Eight grips per football table, 160,000 a year, for the hands of children from six and of adults.
- Each goes on the end of a chromed steel tube, 12 mm across, and may cover its last 90 mm. A 5 mm hole crosses the tube 10 mm from its end.
- The player pushes, pulls and spins the rod with it. Hard shots put 2 N·m on it, and it mustn't slip round or come off.
- A child may hang on it with 100 N.
- The tube's end must be covered, as it points at the player.
- It is fitted last, by hand, with no loose fasteners.
- Hands are damp; the room is dry.

Soft TPE grips both the hand and the tube. The bore is 11.4 mm, so it is stretched by 0.6 mm over 90 mm of tube. On a 12 mm tube, 2 N·m means 333 N of hold at the surface. The stretch may not give that alone, so two pips in the bore click into the cross hole when the handle is twisted. Whether both together hold is to be tested.

The grip is 96 mm long and 26 mm across, with a 28 mm flange and a 17 mm waist at the end towards the table. Its closed end puts 6 mm of TPE over the tube's end.

Solid, it would be over 7 mm thick and would sink in the mould. Slots from two opposite sides core it down to 3 mm round the bore and leave ribs, and four ring grooves cross them; both help damp fingers.

The mould parts along the axis. A side core forms the bore, and the soft part is blown off it, pips and all.

CAD program (CadQuery, mm):

```python
"""Handle. Its mouth, towards the table, is at z = 0; the tube's end comes to z = 90."""

import cadquery as cq

HANDLE_L, HANDLE_D, HANDLE_GUARD, HANDLE_NECK = 96, 26, 28, 17
HANDLE_BORE, HANDLE_SEAT = 11.4, 90  # the soft grip is stretched on to the tube, like a bicycle's
KEY_D, KEY_AT = 5, 10  # it is twisted until two pips in its bore click into a cross hole, so far from the tube's end
HANDLE_RINGS, HANDLE_SLOTS = (35, 50, 65, 80), (2, 5.8, 9.6)


def turned(*outline):
    """A solid of revolution about z from (radius, z) corners."""
    return cq.Workplane("XZ").polyline(outline).close().revolve(360, (0, 0), (0, 1))


def handle_core():
    r, pip = HANDLE_BORE / 2, KEY_D / 2 - 0.1
    core = turned((0, 0), (r + 0.6, 0), (r, 2), (r, HANDLE_SEAT), (0, HANDLE_SEAT))
    for s in (-1, 1):
        at = cq.Vector(s * (r - 0.9), 0, HANDLE_SEAT - KEY_AT)
        core = core.cut(cq.Workplane(obj=cq.Solid.makeCone(pip - 0.4, pip, 1, at, cq.Vector(s, 0, 0))))
    return core


r, guard, neck = HANDLE_D / 2, HANDLE_GUARD / 2, HANDLE_NECK / 2

# core the grip from both sides, and leave ribs
slot_outlines = (
    cq.Sketch()
    .push([cq.Location((0, s * y, 0), (0, 0, 1), turn) for y in HANDLE_SLOTS for s in (-1, 1) for turn in (0, 180)])
    .polygon([(1.5, -0.55), (r + 1, -0.85), (r + 1, 0.85), (1.5, 0.55), (1.5, -0.55)])
    .reset()
)
slots = (
    cq.Workplane("XY", origin=(0, 0, 10))
    .placeSketch(slot_outlines)
    .extrude(HANDLE_L)
    .cut(turned((0, 0), (neck + 0.2, 0), (neck + 0.2, HANDLE_SEAT), (neck - 2, HANDLE_L), (neck - 2, HANDLE_L + 20), (0, HANDLE_L + 20)))
)

corners = {(guard, 0.2): 1.1, (guard, 3): 1.1, (r, 23): 5, (r, HANDLE_L - 0.3): 9.5}
outline = cq.Sketch().polygon(
    [(0, 0), (guard, 0.2), (guard, 3), (neck, 3.5), (neck, 19), (r, 23), (r, HANDLE_L - 0.3), (0, HANDLE_L), (0, 0)]
)
for (x, z), radius in corners.items():
    outline = outline.reset().vertices(cq.selectors.NearestToPointSelector((x, z, 0))).fillet(radius)
outline = (
    outline.reset()
    .push([(r, z) for z in HANDLE_RINGS])
    .polygon([(0.2, -0.8), (0.2, 0.8), (-1.3, 0.4), (-1.3, -0.4), (0.2, -0.8)], mode="s")
    .reset()
)

handle = (
    cq.Workplane("XZ")
    .placeSketch(outline)
    .revolve(360, (0, 0), (0, 1))
    .cut(slots)
    .cut(handle_core())
)

result = handle
```
